This is the body of a watertight five-pole panel socket. Datum: panel face z = 0, plug axis, y up.

- Plug shroud: 56.1 mm outside, reaching down to z 3.5; key 6 × 3 mm at the bottom.
- Lid sponge: 3 mm thick, radius 26.6 to 31.4 plus a lobe of 6.4 mm radius at y -29.3; seals at z 41.5.
- Lugs on plug and lid rings: inner radius 34, 22° long, entering at 58° and 238°. They turn clockwise on a 9 mm lead, 75 mm across, and lock after 90° at z 36.
- Lid: 4 mm pin at y 45.5, z 23; arm 23.5 mm wide; stops at 115°.
- Contact block clamps between z 0 and 3: tubes 12.5 mm (earth 14.5) every 72° on a 26.5 mm circle, earth at the bottom, two 2.9 mm screws at x ±19.5, y 3.
- Panel: 54 mm cut-out, M5 at 60 × 60 mm, 2 mm sponge.
- Loads: plug 150 N, 185 N per lug, 4.5 N m at the hinge.
- IP67, -25 to +50 °C; 50,000 a year.

Knocks at the hinge and rubbing at the ramps call for a tough, slippery plastic, so this is PA6, injection moulded along the barrel with side slides.

- The bore tapers from 58 to 57.2 mm, which clears the shroud and gives draft. The barrel wall grows from 2.6 mm at the lip to 3.4 mm at the seat.
- A lip 1.4 mm wide stands 0.8 mm proud, so the sponge is pressed along a narrow line.
- Each ramp starts with a sloping nose, 0.8 mm thick at its tip, which catches lugs that arrive high. Behind it the ramp thickens along the helix, up to 5 mm.
- A 3 mm seat with five tube holes takes the plug's force.
- The 7 mm flange is cored to a 2.5 mm skin with 2 mm ribs, to keep its walls even.
- A 1.3 mm recess leaves the 2 mm flange sponge 35% squeezed when rim and screw collars reach the panel.
- The bracket's back wall ends in a pad that stops the lid.

The part in build123d (millimetres):

```python
"""Housing."""

from math import asin, cos, degrees, radians, sin, sqrt, tan
from build123d import *

DRAFT, WALL, RIB_T, PLAY, BREAK = 0.6, 2.5, 2, 0.25, 0.3
PITCH_R, PHASE_PIN, EARTH_PIN, EARTH = 13.25, 5, 7, -90
NEUTRAL, *PHASES = LIVE = [EARTH + 72 * k for k in range(1, 5)]
POLES = {EARTH: EARTH_PIN} | dict.fromkeys(LIVE, PHASE_PIN)
BORE_D = 58
KEY_D = 8
KEY_Y = -29.3
LIP_Z = 41.5
FLANGE, FLANGE_T, FLANGE_R, EDGE_R = 75.5, 7, 5, 1
FIXING_PITCH, FIXING_D = 60, 5.5  # for the installer's four M5 screws, into blind bosses or with sealing washers
RIM_T, LEDGE_W, FIXING_BOSS_D, FIXING_STOP_D, SEAT_T = 1.5, 2.2, 11, 7.6, 3
CUT_OUT_D = 54  # the hole in the panel
FLANGE_RECESS = 1.3
BARREL_R, KEY_RIDGE_D, LIP_W, LIP_H = 32, 14, 1.4, 0.8
RAMP_R, RAMP_Z, RAMP_START, RAMP_THIN, RAMP_THICK, RAMP_TAIL = 37.5, 39.9, 22, 2, 5, 9
RAMP_LEAD, RAMP_DRAFT, NOSE_T, NOSE_ANGLE = 9, 2.5, 0.8, 20  # the ramps are helical; ramps and lugs start with a sloping nose
PANEL_ARC, PANEL_H, PANEL_Z, PANEL_DEEP = 50, 10, 20.5, 0.5
HINGE = Vector(45.5, 23)
BRACKET_W, CHEEK_W, CHEEK_GAP, CHEEK_Z, BOSS_R, BACK_ANGLE, BACK_T = 33.2, 28.8, 23.8, 26.8, 4.8, 45, 3
PIN_D = 4
PIN_GRIP = 0.08
HEEL = 4.6
STOP_R = 7.5
LUG_R = 34
LUG_ARC = 22
NOTCH_Y = 3
SCREW_X = 19.5
SCREW_D = 2.9
SEAT_OVER = 7.7
COVER_D = CUT_OUT_D - 2 * PLAY
BOTTOM = (Align.CENTER, Align.CENTER, Align.MIN)
SLOPE = tan(radians(DRAFT))
FIXINGS = GridLocations(FIXING_PITCH, FIXING_PITCH, 2, 2).locations
SCREWS = [(side * SCREW_X, NOTCH_Y) for side in (1, -1)]


def way(angle, length=1):
    return Vector(length * cos(radians(angle)), length * sin(radians(angle)))


def pole(angle):
    """The place of a contact's tube. The turn about z makes no difference to its round hole."""
    return Pos(way(angle, PITCH_R)) * Rot(0, 0, 90 * round(angle / 90))


def peg(d, base, tip, mode=Mode.ADD, lean=DRAFT):
    """Adds or cuts a drafted round form, d across at height base and narrowing toward tip."""
    length = abs(tip - base)
    with Locations(Location((0, 0, base), (0 if tip > base else 180, 0, 0))):
        Cone(d / 2, d / 2 - length * tan(radians(lean)), length, align=BOTTOM, mode=mode)


def keyed_outline(margin):
    """The bore with its keyway, grown by margin."""
    with BuildSketch() as outline:
        Circle(BORE_D / 2 + margin)
        with Locations((0, KEY_Y)):
            Circle(KEY_D / 2 + margin)
    return outline.sketch


RAMP_ANGLE = degrees(asin(RAMP_START / RAMP_R))
HINGE_PLANE = Plane((0, HINGE.X, HINGE.Y), x_dir=(0, 1, 0), z_dir=(1, 0, 0))


def lug_track():
    """The helical room behind the right ramp. It has no end wall, so a ring turns until its gasket is tight."""
    start, arc, width, depth = RAMP_ANGLE + LUG_ARC, 170, 10, 6
    front = RAMP_Z - RAMP_THIN + RAMP_LEAD * LUG_ARC / 360
    rise = width * tan(radians(RAMP_DRAFT))
    with BuildPart() as track:
        with BuildLine():
            Helix(RAMP_LEAD, RAMP_LEAD * arc / 360, LUG_R, (0, 0, front - RAMP_LEAD * arc / 360))
        with BuildSketch(Plane.XZ):
            with Locations((LUG_R, front - RAMP_LEAD * arc / 360)):
                Polygon((-width, -rise), (-width, -depth), (width, -depth), (width, rise), align=None)
        sweep(is_frenet=True)
    return track.part.rotate(Axis.Z, start - arc)


def bayonet_ramp():
    """The right ramp: it thickens clockwise and draws the ring's lug inward."""
    with BuildPart() as ramp:
        with BuildSketch(Plane.XY.offset(RAMP_Z)):
            Circle(RAMP_R)
            Circle(BARREL_R - 1, mode=Mode.SUBTRACT)
            with Locations((-RAMP_TAIL, RAMP_START)):
                Rectangle(FLANGE, FLANGE, align=(Align.MIN, Align.MAX), mode=Mode.INTERSECT)
        extrude(amount=-RAMP_THICK)
        fillet(edges().group_by(Axis.Z)[-1].sort_by(SortBy.LENGTH)[-1], 2 * BREAK)
        add(lug_track(), mode=Mode.SUBTRACT)
        split(bisect_by=Plane((RAMP_R, RAMP_START, RAMP_Z - NOSE_T), z_dir=(-SLOPE, -tan(radians(NOSE_ANGLE)), 1)))
    return ramp.part


def hinge_pocket():
    """The room between the cheeks. It is open to the front, and leaves the back wall whose end stops the lid."""
    with BuildPart() as pocket:
        with BuildSketch(Plane.XY.offset(FLANGE_T)):
            with Locations((0, HINGE.X)):
                Rectangle(CHEEK_GAP, FLANGE / 2)
        extrude(amount=LIP_Z, taper=-DRAFT)
        with BuildSketch(HINGE_PLANE):
            with Locations(Rot(0, 0, BACK_ANGLE) * Pos(-HEEL, BACK_T - BOSS_R)):
                Rectangle(FLANGE, FLANGE, align=Align.MAX)
        extrude(amount=BRACKET_W, both=True, mode=Mode.SUBTRACT)
    return pocket.part


with BuildPart() as housing:
    # Hinge bracket: cheeks, back wall and pin bosses
    top = HINGE + way(BACK_ANGLE - 90, BOSS_R)
    foot = top - way(BACK_ANGLE, (top.Y - FLANGE_T + EDGE_R) / sin(radians(BACK_ANGLE)))
    with BuildSketch(Plane.YZ):
        Polygon((BORE_D / 3, foot.Y), foot - Vector(1, 0), HINGE, (HINGE.X, CHEEK_Z), (BORE_D / 3, CHEEK_Z), align=None)
    extrude(amount=CHEEK_W / 2, both=True, taper=DRAFT)
    with BuildSketch(Plane.YZ):
        Polygon(foot, top, top + way(BACK_ANGLE + 90, BACK_T), foot - Vector(BACK_T / sin(radians(BACK_ANGLE)), 0), align=None)
        with Locations(HINGE):
            Circle(BOSS_R)
    extrude(amount=BRACKET_W / 2, both=True, taper=DRAFT)
    with BuildSketch(Plane.YZ):  # a pad on the wall's end stops the open lid
        root, crest = top - way(BACK_ANGLE - 90), HINGE + way(BACK_ANGLE - 90, STOP_R) - way(BACK_ANGLE, HEEL)
        Polygon(root, crest + way(BACK_ANGLE, 0.5), crest - way(BACK_ANGLE), root - way(BACK_ANGLE, 3 * HEEL), align=None)
    extrude(amount=CHEEK_GAP / 2 + 1, both=True, taper=DRAFT)
    with Locations(HINGE_PLANE):
        Cylinder((PIN_D - PIN_GRIP) / 2, 2 * BRACKET_W, mode=Mode.SUBTRACT)
    # Two bayonet ramps
    with PolarLocations(0, 2):
        add(bayonet_ramp())
    add(hinge_pocket(), mode=Mode.SUBTRACT)
    # Flange
    with BuildPart():
        with BuildSketch():
            RectangleRounded(FLANGE, FLANGE, FLANGE_R)
        extrude(amount=FLANGE_T)
        draft(faces().sort_by(Axis.Z)[1:-1], Plane.XY.offset(FLANGE_T), -DRAFT)
        fillet(edges().group_by(Axis.Z)[-1], EDGE_R)
    # Barrel, sealing lip, bore and keyway
    peg(2 * BARREL_R, 0, LIP_Z - LIP_H)
    with Locations((0, KEY_Y)):
        peg(KEY_RIDGE_D, 0, LIP_Z - LIP_H)
    with BuildSketch(Plane.XY.offset(RAMP_Z)):
        add(keyed_outline(LIP_W))
    extrude(amount=LIP_Z - RAMP_Z)
    peg(BORE_D, LIP_Z, SEAT_T, Mode.SUBTRACT)
    with Locations((0, KEY_Y)):
        peg(KEY_D, LIP_Z, SEAT_T, Mode.SUBTRACT)
    fillet(edges().group_by(Axis.Z)[-1], BREAK)
    with BuildPart(mode=Mode.SUBTRACT):
        with BuildSketch(Plane.XZ.rotated((0, 0, -PANEL_ARC / 2))):
            with Locations((BARREL_R - PANEL_Z * SLOPE - PANEL_DEEP, PANEL_Z)):
                Rectangle(WALL, PANEL_H, align=(Align.MIN, Align.CENTER))
        revolve(axis=Axis.Z, revolution_arc=PANEL_ARC)
        fillet(edges().sort_by(SortBy.LENGTH)[:4], 1)
        mirror(about=Plane.YZ)
    # Back of the flange, cored out. Closed lands press the gasket round the cut-out, along the rim and round each screw
    with BuildPart(mode=Mode.SUBTRACT):
        with BuildSketch():
            Rectangle(FLANGE - 2 * (RIM_T + LEDGE_W), FLANGE - 2 * (RIM_T + LEDGE_W))
        extrude(amount=FLANGE_T - WALL, taper=DRAFT)
        peg(2 * BARREL_R - 1, FLANGE_T, 0, Mode.SUBTRACT)
        with Locations((0, KEY_Y)):
            peg(KEY_RIDGE_D - 1, FLANGE_T, 0, Mode.SUBTRACT)
        with Locations(FIXINGS):
            peg(FIXING_BOSS_D, FLANGE_T, 0, Mode.SUBTRACT)
        with BuildSketch():
            with PolarLocations(0, 2, 45, 180):
                Rectangle(2 * FLANGE, RIB_T)
        extrude(amount=FLANGE_T, taper=-DRAFT, mode=Mode.SUBTRACT)
    with BuildSketch():
        with PolarLocations(FIXING_PITCH / sqrt(2), 4, 45):
            SlotArc(Edge.make_circle((FIXING_BOSS_D + 1.2) / 2, start_angle=-22, end_angle=22), 1.2)
    extrude(amount=FLANGE_T - WALL, taper=1, mode=Mode.SUBTRACT)
    # Gasket recess, screw collars, and the seat's holes for the carrier's tubes and screws
    with BuildSketch():
        RectangleRounded(FLANGE - 2 * RIM_T, FLANGE - 2 * RIM_T, FLANGE_R - RIM_T)
    extrude(amount=FLANGE_RECESS, taper=DRAFT, mode=Mode.SUBTRACT)
    peg(COVER_D, FLANGE_RECESS, 0)
    with Locations(FIXINGS):
        peg(FIXING_STOP_D, FLANGE_RECESS, 0)
        peg(FIXING_D, 0, FLANGE_T + 1, Mode.SUBTRACT)
    for angle, pin in POLES.items():
        with Locations(pole(angle)):
            Cylinder((pin + SEAT_OVER) / 2, 4 * SEAT_T, mode=Mode.SUBTRACT)
    with Locations(SCREWS):
        Cylinder(SCREW_D / 2 + PLAY, 4 * SEAT_T, mode=Mode.SUBTRACT)

result = housing.part
```
